We need the body of a bench stand that holds 24 rod magnets upright under a 96-well PCR plate; 400 bodies a year, with no mould tools.

Take the middle of the underside as datum, X along the length. The rods are 7 mm in diameter, ± 0.05, and 20 mm long, with edges rounded by 0.6 mm. Their axes are vertical, at X = -42.5 to 47.5 and Y = -27 to 27, in steps of 18 mm. The plate rests on the body's flat top, and the rods must end 9 mm above that face. The complete stand may be 30 mm high and weigh 450 g; the rods take 139 g of that.

The outline fits a deck nest for 127.76 x 85.48 mm, ± 0.25. Each rod must withstand a 50 N upward pull and a 100 N sideways knock at its top. Expect 4 to 70 °C, and wiping with 70% ethanol and dilute bleach.

Bleach rules out acetal and aluminium, and polypropylene takes no common glue. I mill the body from PET plate, which bears the cleaners and lets me bond the rods with epoxy.

A 20 mm rod standing 9 mm proud leaves 11 mm to bury. The sockets are 7.1 mm across, so even a 7.05 mm rod keeps 0.025 mm of epoxy a side. A 50 N pull puts only 0.22 MPa on the 229 mm² of bonded wall, and the knock presses the socket wall with about 13 MPa.

The flat socket floors set the rod height. A 3 mm vent runs from each floor through the underside, to let air out ahead of the rod. The mouths stay sharp, so epoxy can finish flush with the top.

At 18 mm thick, the block keeps 7 mm under the rods. It makes the stand 27 mm high and weighs about 255 g. Corners are R2, and the top and bottom outlines have 0.5 mm chamfers.

CAD program (build123d, mm):

```python
"""Base. Solid block with 24 vented sockets; the origin is the middle of its underside."""

from build123d import *

BASE_LENGTH = 127.76
BASE_WIDTH = 85.48
BASE_HEIGHT = 18
CORNER_RADIUS = 2
EDGE_CHAMFER = 0.5
WELL_PITCH = 9
POST_PITCH = 2 * WELL_PITCH
COLUMNS, ROWS = 6, 4
ARRAY_SHIFT = 2.5  # the left end has the wider margin
POST_DIAMETER = 7
POST_PROUD = 9
POST_LENGTH = 20
BOND_LINE = 0.05  # epoxy round each post
VENT_DIAMETER = 3  # lets the air out ahead of the post; surplus epoxy then plugs it
SOCKET_DIAMETER = POST_DIAMETER + 2 * BOND_LINE
SOCKET_DEPTH = POST_LENGTH - POST_PROUD
SOCKET_FLOOR = BASE_HEIGHT - SOCKET_DEPTH
POST_SEATS = [Pos(ARRAY_SHIFT, 0, SOCKET_FLOOR) * place
              for place in GridLocations(POST_PITCH, POST_PITCH, COLUMNS, ROWS)]

with BuildPart() as base:
    with BuildSketch():
        RectangleRounded(BASE_LENGTH, BASE_WIDTH, CORNER_RADIUS)
    extrude(amount=BASE_HEIGHT)
    chamfer(base.edges().filter_by(Plane.XY), EDGE_CHAMFER)

    # Sockets: the flat floor sets the post's height, and the vent runs on through the underside
    with Locations((0, 0, SOCKET_DEPTH)), Locations(*POST_SEATS):
        CounterBoreHole(VENT_DIAMETER / 2, SOCKET_DIAMETER / 2, SOCKET_DEPTH)

result = base.part
```
